- Covers the avionics on top of a drone against dust, dew and rotor wash. Satellite and radio signals must pass.
- Datum: centre of the top plate's upper face; x to the side, y to the tail.
- The plate reaches x = ±134 and y = ±142, with its corners cut off. Battery packs stand beyond x = ±143.
- Fixing points: four M3 threads at y = ±62, 10 mm up. Their faces lean inward by 15 degrees and stand at x = ±126.2 at that height.
- Tallest contents: a satellite receiver 54 mm across on the centre axis, its top at 87.5 mm. Leads loop up to 45 mm near y = -70.
- Height limit: 150 mm.
- It comes off for service with a hand key. No load but wash and handling.
- 40 a year, with little money for tooling.

Signals rule out metal, and 40 a year with little tooling money rules out an injection mould. I form the dome from 1.5 mm black ASA sheet, which stands sunlight, over one raised tool. Then I trim the rim and drill the holes in a jig. The drawn wall is 1.05 mm, because the sheet thins as it stretches.

The shape must leave the tool, so every side has draft: 15 degrees on the low shoulder, which matches the fixing faces, and 11 on the taller crown. The foot is about 260 x 280 mm and stays on the plate. The crown is 96 mm high, which leaves over 5 mm above the receiver. Its top is part of a sphere of 215 mm radius, stiffer than a flat sheet. Corners are rounded by 22 mm and the steps blended by 3 mm to limit local thinning.

The rim stands 0.4 mm off the plate, so trimming errors do not lift the dome from its four 3.4 mm screw holes.

CAD program (FreeCAD, mm):

```python
"""Dome."""

import FreeCAD as App
import Part
from FreeCAD import Vector
from math import cos, radians, tan

CLEAR = {2.5: 2.9, 3: 3.4, 4: 4.5}  # ISO 273 medium
DOME_WALL, DOME_GAP, DOME_BLEND = 1.05, 0.4, 3  # what a sheet of 1.5 thins to, and the play under the trimmed rim
CROWN_PLAN, CROWN_DRAFT, CROWN_CORNER, CROWN_EDGE = ((122, 66), (50, 140)), 11, 22, 8
CROWN_H, CROWN_R = 96, 215
SHOULDER_PLAN, SHOULDER_DRAFT, SHOULDER_CORNER, SHOULDER_EDGE = ((130, 82), (78, 129)), 15, 22, 6
SHOULDER_H, SHOULDER_R = 60, 380
CLEAT_Y = 62
CLEAT_SCREW_Z = 10


def both_sides(points):
    """An outline from its half at +y, mirrored about the x axis."""
    return [*points, *((x, -y) for x, y in reversed(points))]


def four_sides(points):
    """An outline from its quarter, mirrored about both axes."""
    return both_sides([*points, *((-x, y) for x, y in reversed(points))])


def dome_step(plan, draft, corner, edge, high, radius, wall, below):
    """A drafted body under a spherical top, from z = -below; with a wall, the room inside it."""
    def outline(z):
        inset = wall / cos(radians(draft)) + z * tan(radians(draft))
        points = [Vector(x, y, z) for x, y in four_sides(plan)]
        normals = []  # of the side that starts at each point, pointing in
        for a, b in zip(points, points[1:] + points[:1]):
            side = (b - a).normalize()
            normals.append(Vector(-side.y, side.x, 0))
        level = []
        for i, p in enumerate(points):
            m, n = normals[i - 1], normals[i]
            level.append(p + (m + n) * (inset / (1 + m.dot(n))))
        return Part.makePolygon(level + level[:1])

    body = Part.makeLoft([outline(-below), outline(high + 1)], True, True)
    body = body.makeFillet(corner - wall, [e for e in body.Edges if e.BoundBox.ZLength > 1])
    # the sphere lies on its side, to keep its poles and seam off the top
    ball = Part.makeSphere(radius - wall)
    ball.rotate(Vector(0, 0, 0), Vector(1, 0, 0), 90)
    ball.translate(Vector(0, 0, high - radius))
    body = body.common(ball)
    top = [f for f in body.Faces if isinstance(f.Surface, Part.Sphere)][0]
    return body.makeFillet(edge - wall, top.Edges)


def dome_body(wall, below):
    crown = dome_step(CROWN_PLAN, CROWN_DRAFT, CROWN_CORNER, CROWN_EDGE, CROWN_H, CROWN_R, wall, below)
    shoulder = dome_step(SHOULDER_PLAN, SHOULDER_DRAFT, SHOULDER_CORNER, SHOULDER_EDGE, SHOULDER_H, SHOULDER_R, wall, below)
    body = crown.fuse(shoulder).removeSplitter()
    # the blend runs along the edges where crown and shoulder meet
    old_edges = Part.makeCompound(crown.Edges + shoulder.Edges)
    seam = []
    for e in body.Edges:
        middle = e.valueAt((e.FirstParameter + e.LastParameter) / 2)
        if middle.z > 1 - below and Part.Vertex(middle).distToShape(old_edges)[0] > 0.01:
            seam.append(e)
    return body.makeFillet(DOME_BLEND + wall, seam)


def dome_screw_seats():
    """The places of the dome's screws on its outside, z pointing out."""
    x = SHOULDER_PLAN[0][0] - CLEAT_SCREW_Z * tan(radians(SHOULDER_DRAFT))
    tilt = App.Rotation(Vector(0, 1, 0), 90 - SHOULDER_DRAFT)
    return [App.Placement(Vector(0, 0, 0), App.Rotation(Vector(0, 0, 1), a)) * App.Placement(Vector(x, y, CLEAT_SCREW_Z), tilt)
            for a in (0, 180) for y in (CLEAT_Y, -CLEAT_Y)]


outside, inside = dome_body(0, -DOME_GAP), dome_body(DOME_WALL, 1)
dome = outside.cut(inside)
for seat in dome_screw_seats():
    hole = Part.makeCylinder(CLEAR[3] / 2, 4 * DOME_WALL, Vector(0, 0, -2 * DOME_WALL))
    dome = dome.cut(hole.transformed(seat.toMatrix()))

result = dome
Part.show(result)
```
